In each hip of a walking robot a piece must carry the thigh's actuator on the output of the roll actuator; the hips are mirror images, and four pieces are needed a year. From the output face and the roll axis: the output is 65 mm across, with a 26 mm pilot bore, three 8 mm pins standing out 5.5 mm and six M5 threads, all on R21 (pins at 0°, 120° and 240° from the robot's left, threads at 35°, 90°, 145° and opposite). The thigh's actuator has a 36 mm square pad on the axis, its face at 13.5, with a 17.9 mm spigot 3 mm long; two M5 threads enter its top side, 24 apart, at 18.5. The actuator's body begins at 25, and round the output fixed screw heads on R44 stand out to 5.5. The roll torque is 62.5 N m, and a landing adds up to 670 N upward. The piece must also end the roll travel at 17° inward and 31° outward on a fixed 6 mm pin at R53.5, 7° inboard of vertical, which is bare from 4 to 12, and stop the thigh 27.5° back. The thigh's pivot lies at 78, its flat rear face 39 from that pivot and 24 to 54 mm outboard of the roll axis.

One block does four jobs: it carries the pad, passes the torque and makes both stops. I mill it in 7075, because the stops are struck hard: at peak torque alone the roll pin presses with 62.5 / 0.0535 = 1.2 kN, and the blow of a swinging leg, which I have not worked out, comes on top.

A 65 mm disc sits on the output by spigot, pins and six M5 screws. From its upper half a cheek stands out, 42 mm wide and 10 mm thick. The two pad screws pull the pad up against its underside, which alone sets the height. The pad's spigot only centres it sideways, in a slot 0.6 mm longer than wide, so the two seats do not fight.

Two horns reach to R57 and meet the pin after 48° of travel. Their backs slope out to a wide root, since there is no buffer.

A sloped heel lies flat against the thigh at its stop, with a 6 mm deep pocket for a rubber buffer. There is a heel on each side, so one piece serves either hip.

The model, in FreeCAD:

```python
"""Roll cradle. Lies on the output of the roll actuator with z = 0; x points to the robot's left, y up and z forward. The pad of the thigh's actuator is screwed up against its cheek. It has a heel each side, so that it serves either hip"""

import math
import FreeCAD as App
import Part
from FreeCAD import Vector

ROLL_STOPS = (-17, 31)
PITCH_STOP = -27.5
PLAY = 0.04  # off the shaft in a small pilot
LEAD = 0.4  # lead-in chamfer
CLEAR = {2: 2.4, 2.5: 2.9, 3: 3.4, 4: 4.5, 5: 5.5}  # ISO 273 medium
MODULE = 0.7
SUN_TEETH = 12
PLANET_TEETH = 48
ORBIT = MODULE * (SUN_TEETH + PLANET_TEETH) / 2
PLANET_PIN_SLIP = 8.1
PIN_D = 6
ROLLER_BEARING = (60, 76, 8)
ROLLER_Z = 56
OUTPUT_Z = ROLLER_Z + ROLLER_BEARING[2]
OUTPUT_D, OUTPUT_PILOT_D, OUTPUT_GRIP = 65, 26, 8
OUTPUT_SCREW_ANGLES = (35, 90, 145)  # and opposite
CAGE_L = 60
FACET = 53
PAD_W = 36
PAD_END = 64.5
PAD_SCREW_X = 12
PAD_SCREW_Y = 59.5
PAD_SPIGOT_D = 18
PAD_FLOAT = 0.6
CHEEK_LEAD = 0.8
HEEL_X, HEEL_Y = (22, 44), -45  # the rear rail of the thigh comes to lie flat on a heel of the cradle
HIP_BUFFER, HIP_BUFFER_Z, HIP_BUFFER_SUNK, HIP_BUFFER_ROOM = (16, 12, 8), -55.5, 6, 16  # rubber in the heel meets the rail 2 degrees before the metal does
ROLL_PIN_R, HORN_R, HORN_Z, HORN_BLEND = 53.5, 57, 6, 4.2  # two horns of the cradle meet a pin in the mount
HORN_FOOT_X = 30  # the back of each horn slopes out to here, so that its root is wide
MOUNT_Y, MOUNT_T = 74, 8
ROLL_Y = MOUNT_Y + MOUNT_T + CAGE_L  # rear of the roll actuator
CRADLE_Y, CRADLE_FLAT, CHEEK_W = FACET + 0.5, 28, 42
TRUSS_Y = 39


def polar(r, angle):
    return r * math.cos(math.radians(angle)), r * math.sin(math.radians(angle))


def circle_of(r, count, first=0):
    return [polar(r, first + 360 / count * k) for k in range(count)]


def outline(corners):
    """A polygon in XY; a third number rounds that corner."""
    points = [Vector(corner[0], corner[1], 0) for corner in corners]
    turns = []
    for k, (u, v, *radius) in enumerate(corners):
        p = points[k]
        if not radius:
            turns.append((p,))
            continue
        r = radius[0]
        a = (points[k - 1] - p).normalize()
        b = (points[(k + 1) % len(points)] - p).normalize()
        half = a.getAngle(b) / 2
        middle = (a + b).normalize() * (r / math.sin(half) - r)
        turns.append((p + a * (r / math.tan(half)), p + middle, p + b * (r / math.tan(half))))
    edges = []
    for before, after in zip(turns[-1:] + turns, turns):
        edges.append(Part.LineSegment(before[-1], after[0]).toShape())
        if len(after) == 3:
            edges.append(Part.Arc(*after).toShape())
    return Part.Face(Part.Wire(edges))


def holes(points, d, depth, direction):
    return [Part.makeCylinder(d / 2, depth, Vector(*point), direction) for point in points]


PINS = circle_of(ORBIT, 3)
OUTPUT_SCREWS = [screw for angle in OUTPUT_SCREW_ANGLES for screw in circle_of(ORBIT, 2, angle)]
HORN_ANGLE = 90 - (ROLL_STOPS[1] - ROLL_STOPS[0]) / 2 - math.degrees(math.asin(PIN_D / 2 / ROLL_PIN_R))
CRADLE_L = ROLL_Y - OUTPUT_Z - CRADLE_Y
CRADLE_FLOOR = ROLL_Y - OUTPUT_Z - PAD_END
SPIGOT_R = (OUTPUT_PILOT_D - PLAY) / 2
CRADLE = [(0, -2), (SPIGOT_R - LEAD, -2), (SPIGOT_R, -2 + LEAD), (SPIGOT_R, 0), (OUTPUT_D / 2, 0), (OUTPUT_D / 2, HORN_Z), (0, HORN_Z)]
HEEL = App.Placement(Vector(0, 0, ROLL_Y - OUTPUT_Z), App.Rotation(Vector(1, 0, 0), -PITCH_STOP)) * App.Placement(Vector(0, 0, -TRUSS_Y), App.Rotation())  # the thigh's rear face at its stop; its y is the thigh's z
HEEL_MIDDLE = sum(HEEL_X) / 2
UP, DOWN = Vector(0, 0, 1), Vector(0, 0, -1)

section = Part.makePolygon([Vector(r, 0, z) for r, z in CRADLE + CRADLE[:1]])
base = Part.Face(section).revolve(Vector(0, 0, 0), UP, 360)

horn = [(0, 0), (*polar(HORN_R, HORN_ANGLE), 1), (*polar(HORN_R, HORN_ANGLE - 9), 3), (HORN_FOOT_X, 0)]
heel = [(HEEL_X[0], -PAD_W / 2), (HEEL_X[0], HEEL_Y, 2), (HEEL_X[1], HEEL_Y, 2), (HEEL_X[1], -PAD_W / 2, 6), (HEEL_X[0], -2)]
arms = []
for corners in (horn, heel):
    for s in (1, -1):
        arm = outline([(s * x, *rest) for x, *rest in corners]).extrude(Vector(0, 0, CRADLE_L - HORN_Z))
        arms.append(arm.translated(Vector(0, 0, HORN_Z)))
star = Part.makeCylinder(OUTPUT_D / 2, CRADLE_L - HORN_Z, Vector(0, 0, HORN_Z)).multiFuse(arms).removeSplitter()
roots = []
for e in star.Edges:
    c = e.CenterOfMass
    if abs(c.z - (HORN_Z + CRADLE_L) / 2) < 0.01 and abs(math.hypot(c.x, c.y) - OUTPUT_D / 2) < 0.01 and abs(c.y) > 1:
        roots.append(e)
star = star.makeFillet(HORN_BLEND, roots)
cradle = base.fuse(star).removeSplitter()

# only the cheek and the heels stand over the floor
room = Part.makeBox(2 * HORN_R, HORN_R + PAD_W / 2, CRADLE_L, Vector(-HORN_R, -PAD_W / 2, CRADLE_FLOOR))
room = room.cut(Part.makeBox(CHEEK_W, CRADLE_FLAT - PAD_W / 2, CRADLE_L, Vector(-CHEEK_W / 2, PAD_W / 2, CRADLE_FLOOR)))
room = room.fuse(Part.makeBox(2 * HEEL_X[0], HORN_R, CRADLE_L, Vector(-HEEL_X[0], -HORN_R, CRADLE_FLOOR))).removeSplitter()
cradle = cradle.cut(room).removeSplitter()
cheek_edges = [e for e in cradle.Edges if abs(e.CenterOfMass.z - CRADLE_L) < 0.01 and abs(e.CenterOfMass.y - PAD_W / 2) < 0.01]
cradle = cradle.makeChamfer(CHEEK_LEAD, cheek_edges)

thigh = Part.makeBox(2 * HORN_R, 2 * HORN_R, CRADLE_L, Vector(-HORN_R, -2 * HORN_R, 0))
cradle = cradle.cut(thigh.transformed(HEEL.toMatrix()))

u, v = HIP_BUFFER[0] / 2, HIP_BUFFER_ROOM / 2
buffer_room = outline([(-u, -v, 2.2), (u, -v, 2.2), (u, v, 2.2), (-u, v, 2.2)]).extrude(Vector(0, 0, -HIP_BUFFER_SUNK))
for x in (-HEEL_MIDDLE, HEEL_MIDDLE):
    cradle = cradle.cut(buffer_room.translated(Vector(x, HIP_BUFFER_Z, 0)).transformed(HEEL.toMatrix()))

r, y = PAD_SPIGOT_D / 2, PAD_FLOAT / 2
slot = Part.Wire([
    Part.LineSegment(Vector(r, -y, CRADLE_FLOOR), Vector(r, y, CRADLE_FLOOR)).toShape(),
    Part.Arc(Vector(r, y, CRADLE_FLOOR), Vector(0, y + r, CRADLE_FLOOR), Vector(-r, y, CRADLE_FLOOR)).toShape(),
    Part.LineSegment(Vector(-r, y, CRADLE_FLOOR), Vector(-r, -y, CRADLE_FLOOR)).toShape(),
    Part.Arc(Vector(-r, -y, CRADLE_FLOOR), Vector(0, -y - r, CRADLE_FLOOR), Vector(r, -y, CRADLE_FLOOR)).toShape(),
])
cradle = cradle.cut(Part.Face(slot).extrude(Vector(0, 0, -CRADLE_L)))

drills = holes([(*pin, 0) for pin in PINS], PLANET_PIN_SLIP, 7, UP)
drills += holes([(*screw, CRADLE_L) for screw in OUTPUT_SCREWS], CLEAR[5], CRADLE_L, DOWN)
drills += holes([(*screw, CRADLE_L) for screw in OUTPUT_SCREWS], 9, CRADLE_L - OUTPUT_GRIP, DOWN)
drills += holes([(x, PAD_W / 2, ROLL_Y - OUTPUT_Z - PAD_SCREW_Y) for x in (-PAD_SCREW_X, PAD_SCREW_X)], CLEAR[5], CRADLE_FLAT - PAD_W / 2, Vector(0, 1, 0))
for drill in drills:
    cradle = cradle.cut(drill)

result = cradle.removeSplitter()
Part.show(result)
```
